Design the rear end of a hollow drive shaft in a robot's forearm. All distances are from its rear face.

- A gear wheel, 12 mm long, sits at 0 to 12 mm and drives the shaft with 50 N m, 90 N m at peak, both ways and without play. Its 30 mm bore is finished to suit.
- A thin ball bearing, 30 x 42 x 7 mm, follows at 12 to 19 mm and needs a shoulder behind it.
- From 20.5 mm on, the part turns in a 39 mm bore.
- The main tube, 35 x 3 mm steel, begins at 48 mm.
- An independent shaft runs through the middle: 15 mm across up to 19 mm, 19 mm up to 27 mm, then 22 mm. It may shift 1.5 mm lengthwise.
- Light grease. 100 a year.

A wheel, a bearing and a tube in a row on one axis make this a turned part, in S355 because it is welded to the tube.

The seat for wheel and bearing is 30 mm across. Behind it the body steps up to 35 mm, which gives the bearing its shoulder and runs on flush into the tube. A 15 mm spigot centres the tube for welding.

The drive is the hard part. A keyway 4 mm deep in a 30 mm shaft reaches down to 22 mm across, and the 25 mm bore that the inner shaft needs further on would break into it. So the bore is only 18 mm for the first 16 mm, which leaves 2 mm under the keyways and 1.5 mm round the 15 mm shaft.

There is no depth for one larger key, so two 8 mm keys stand opposite each other and carry 90 / 0.015 / 2 = 3 kN each. Keyways and seat are finished after welding.

The part in FreeCAD (millimetres):

```python
"""Middle tube stub. Its rear face lies at z = 1, and the tube follows toward +z."""

import math
import FreeCAD as App
import Part
from FreeCAD import Vector

KEYWAY = {5: (3, 2.3), 6: (3.5, 2.8), 8: (4, 3.3)}  # DIN 6885 depths in shaft and hub
KEYWAY_CORNER = 2  # of the open keyways, which take square-ended keys
LEAD = 0.5  # lead-in chamfer
SHRINK = 0.03
WELD_PLAY = 0.1
SPINDLE_END = 13
TUBE_BEARING = (30, 42, 7)
HOLLOW_BORE = 25
WHEEL_KEY = (8, 7, 12)  # DIN 6885 B: width, height, length
TWO_KEYS = (0, 180)  # on the hollow shafts, whose wall takes no deeper key
BEND_HUB_Z = 1
BEND_KEYS = (TUBE_BEARING[0], WHEEL_KEY, BEND_HUB_Z)
MIDDLE_D = 35
DRIVE_WALL = 3
MIDDLE_START = 49
DRIVE_SPIGOT = 15
REAR_BORE = (18, 17)


def half_section(profile):
    """The face of a turned shape from its (diameter, z) points."""
    points = [Vector(d / 2, 0, z) for d, z in profile]
    return Part.Face(Part.makePolygon(points + points[:1]))


def stepped(steps, bore=False):
    """Profile points along a shaft or a bore from its steps (diameter, from, to), with a lead-in on every outer edge."""
    sign, points = -1 if bore else 1, []
    for k, (d, z0, z1) in enumerate(steps):
        before, after = (steps[n][0] if 0 <= n < len(steps) else -sign * math.inf for n in (k - 1, k + 1))
        points += [(d - sign * 2 * LEAD, z0), (d, z0 + LEAD)] if sign * (d - before) > 2.5 * LEAD else [(d, z0)]
        points += [(d, z1 - LEAD), (d - sign * 2 * LEAD, z1)] if sign * (d - after) > 2.5 * LEAD else [(d, z1)]
    return points


def wall(outer, inner):
    """The half section between an outer and an inner profile, both with z rising."""
    return half_section(outer + inner[::-1])


def keyway_of(shaft, key, start, end):
    """Across and along its shaft: it runs out at the shaft's end, and grips its key."""
    wide, high, length = key
    z0, z1 = end - 2 * KEYWAY_CORNER, start + length + KEYWAY_CORNER
    corner = Vector(shaft / 2 - KEYWAY[wide][0], (SHRINK - wide) / 2, z0)
    seat = Part.makeBox(high, wide - SHRINK, z1 - z0, corner)
    upright = [e for e in seat.Edges if e.BoundBox.YLength < 0.01 and e.BoundBox.ZLength < 0.01]
    return seat.makeFillet(KEYWAY_CORNER, upright)


def key_seats(shaft, key, start, end):
    """Two DIN 6885 keyways in a shaft."""
    seat = keyway_of(shaft, key, start, end)
    return [seat.rotated(Vector(0, 0, 0), Vector(0, 0, 1), a) for a in TWO_KEYS]


MIDDLE_SPIGOT, REAR_SEAT_END = MIDDLE_D - 2 * DRIVE_WALL - WELD_PLAY, SPINDLE_END + TUBE_BEARING[2]
MIDDLE_STUB_TURNED = (
    stepped([(TUBE_BEARING[0], BEND_HUB_Z, REAR_SEAT_END), (MIDDLE_D, REAR_SEAT_END, MIDDLE_START), (MIDDLE_SPIGOT, MIDDLE_START, MIDDLE_START + DRIVE_SPIGOT)]),
    stepped([(REAR_BORE[0], BEND_HUB_Z, REAR_BORE[1]), (HOLLOW_BORE, REAR_BORE[1], MIDDLE_START + DRIVE_SPIGOT)], True),
)

stub = wall(*MIDDLE_STUB_TURNED).revolve(Vector(0, 0, 0), Vector(0, 0, 1), 360)
for seat in key_seats(*BEND_KEYS, BEND_HUB_Z):
    stub = stub.cut(seat)

result = stub
Part.show(result)
```
